- Closes the bottom of a swing clamp's cylinder, stops the piston and holds a fixed cam shaft upright.
- Datum: the cover's outer face, heights in mm inwards.
- Body: 30.2 recess with its shoulder at 1.0; M28 × 1 thread from there to 10.8; smooth 26.2 bore from 12.1. An M5 set screw presses in radially at 4.3.
- Piston: a flat ring, 18.6 inside, lands at 15.8. Air arrives from the side at that height and must get under the piston's middle.
- Cam shaft: 8.97 across, foot at 3.4, held by an M4 × 8 countersunk screw from outside. Its O-ring, 9.5 across when free, seals between 5.9 and 7.2. A 3 × 16 pin crosses it at 14.2.
- Seal to the body: O-ring 23.5 × 1.5.
- Loads: 3.75 N m from the pin; 1.5 MPa proof.
- 2,000 a year.

Proof pressure on the 26.2 mm bore pushes with 539 mm² × 1.5 MPa = 809 N, which about three turns of M28 × 1 carry easily. So aluminium 6061-T6 will do, turned from bar, slotted, drilled and anodised.

From outside in come a 1 mm flange that seats on the shoulder, a 26.6 mm neck for the set screw, the thread, and a 26.14 mm spigot with the O-ring. A 21 mm boss stands 1 mm above the spigot and stops the piston, which leaves a ring of free space for the air.

The pin lies in a slot 3.08 mm wide. At 3.75 N m each end presses with about 300 N along a line 2.8 mm long, so the aluminium may bed in a little if the arm is blocked. The slot's closed ends keep the pin from wandering, and its cut across the boss lets the air through to the middle. The pilot bore opens to 9.8 mm near the slot, so the shaft's O-ring passes the slot's edges untouched. Two 3 mm holes take a pin spanner.

The part in FreeCAD (millimetres):

```python
"""Rear cover."""

import math
import FreeCAD as App
import Part
from FreeCAD import Vector

BORE = 25
LEAD_IN = 0.3
SEAL_RAMP = 30  # degrees, wherever a seal is pushed over an edge
COVER_M = 28
COVER_SEAT_Z = 1.2
RELIEF_D = 26.2
COVER_Z, COVER_FLANGE_D, COVER_NECK_D, COVER_BOSS_D, COVER_PLAY = 0.2, 30, 26.6, 21, 0.06  # anodising takes up 0.035 of the play
COVER_FLANGE_H, COVER_SPIGOT_D = COVER_SEAT_Z - COVER_Z, RELIEF_D - COVER_PLAY
COVER_NECK_TO, COVER_BAND_TO, COVER_RIM_H, COVER_H = 6.3, 10.6, 14.8, 15.8
COVER_RING_Z, COVER_RING_W, COVER_RING_ROOT = 11.9, 2, 23.8  # groove for an O-ring 23.5 x 1.5
COVER_KEY_D, COVER_KEY_PITCH, COVER_KEY_DEPTH = 3, 18, 3.5  # holes for a face pin spanner
CAM_SCREW_HOLE = 4.5
CAM_SCREW_HEAD = 8.96
CAM_SCREW_SUNK = 0.12
CAM_Z = 3.6
CAM_D = 9
PILOT_FLOOR, PILOT_MOUTH_D, PILOT_MOUTH_Z = CAM_Z - COVER_Z, 9.8, 12.3  # its seat in the cover
PIN_D = 3
PIN_PLAY = 0.08
PIN_SLOT_L, PIN_SLOT_DEPTH = 18.5, 3.3  # its ends keep the pin from wandering


def drill_point(d):
    """Length of a 118 degree drill's point."""
    return d / 2 / math.tan(math.radians(59))


def ramp(wide_d, narrow_d):
    """Length of a seal's ramp between two diameters."""
    return (wide_d - narrow_d) / 2 / math.tan(math.radians(SEAL_RAMP))


def half_section(*points):
    """A face of (radius, height) corners, to revolve about Z."""
    corners = [Vector(r, 0, z) for r, z in points]
    return Part.Face(Part.makePolygon(corners + corners[:1]))


def revolve(section):
    return section.revolve(Vector(0, 0, 0), Vector(0, 0, 1), 360)


def ring_section(inner_d, outer_d, z, width):
    return half_section((inner_d / 2, z), (outer_d / 2, z), (outer_d / 2, z + width), (inner_d / 2, z + width))


def drilling(d, depth):
    """The room of a blind hole along +Z, with its point."""
    return revolve(half_section((0, 0), (d / 2, 0), (d / 2, depth), (0, depth + drill_point(d))))


flange, neck, crest, spigot = COVER_FLANGE_D / 2, COVER_NECK_D / 2, COVER_M / 2, COVER_SPIGOT_D / 2
key_hole = drilling(COVER_KEY_D, COVER_KEY_DEPTH)

# Flange, neck for the set screw, thread, sealed spigot, and the boss that stops the piston
cover = revolve(half_section(
    (0, 0), (flange - LEAD_IN, 0), (flange, LEAD_IN), (flange, COVER_FLANGE_H), (neck, COVER_FLANGE_H), (neck, COVER_NECK_TO),
    (crest, COVER_NECK_TO + crest - neck), (crest, COVER_BAND_TO - crest + neck), (neck, COVER_BAND_TO), (spigot, COVER_BAND_TO),
    (spigot, COVER_RIM_H - LEAD_IN), (spigot - LEAD_IN, COVER_RIM_H), (COVER_BOSS_D / 2, COVER_RIM_H),
    (COVER_BOSS_D / 2, COVER_H), (0, COVER_H)))
cover = cover.cut(revolve(ring_section(COVER_RING_ROOT, RELIEF_D, COVER_RING_Z, COVER_RING_W)))

# Pilot for the cam shaft; its wider mouth lets the O-ring pass the slot untouched
cover = cover.cut(revolve(half_section(
    (0, PILOT_FLOOR), (CAM_D / 2, PILOT_FLOOR), (CAM_D / 2, PILOT_MOUTH_Z - ramp(PILOT_MOUTH_D, CAM_D)),
    (PILOT_MOUTH_D / 2, PILOT_MOUTH_Z), (PILOT_MOUTH_D / 2, COVER_H), (0, COVER_H))))

# Slot for the fixing pin; across the boss it lets air under the piston
slot_r = (PIN_D + PIN_PLAY) / 2
slot_end = PIN_SLOT_L / 2
slot_y = slot_end - slot_r
a, b = Vector(slot_r, -slot_y, COVER_H), Vector(slot_r, slot_y, COVER_H)
c, d = Vector(-slot_r, slot_y, COVER_H), Vector(-slot_r, -slot_y, COVER_H)
slot = Part.Wire([
    Part.LineSegment(a, b).toShape(),
    Part.Arc(b, Vector(0, slot_end, COVER_H), c).toShape(),
    Part.LineSegment(c, d).toShape(),
    Part.Arc(d, Vector(0, -slot_end, COVER_H), a).toShape(),
])
cover = cover.cut(Part.Face(slot).extrude(Vector(0, 0, -PIN_SLOT_DEPTH)))
cover = cover.cut(Part.makeBox(2 * slot_r, BORE, COVER_H, Vector(-slot_r, -BORE / 2, COVER_RIM_H)))

# Cam screw and spanner holes
hole_r, sink_r = CAM_SCREW_HOLE / 2, CAM_SCREW_HEAD / 2 + CAM_SCREW_SUNK
cover = cover.cut(revolve(half_section(
    (0, 0), (sink_r, 0), (hole_r, sink_r - hole_r), (hole_r, COVER_H), (0, COVER_H))))
for x in (-COVER_KEY_PITCH / 2, COVER_KEY_PITCH / 2):
    cover = cover.cut(key_hole.translated(Vector(x, 0, 0)))

result = cover.removeSplitter()
Part.show(result)
```
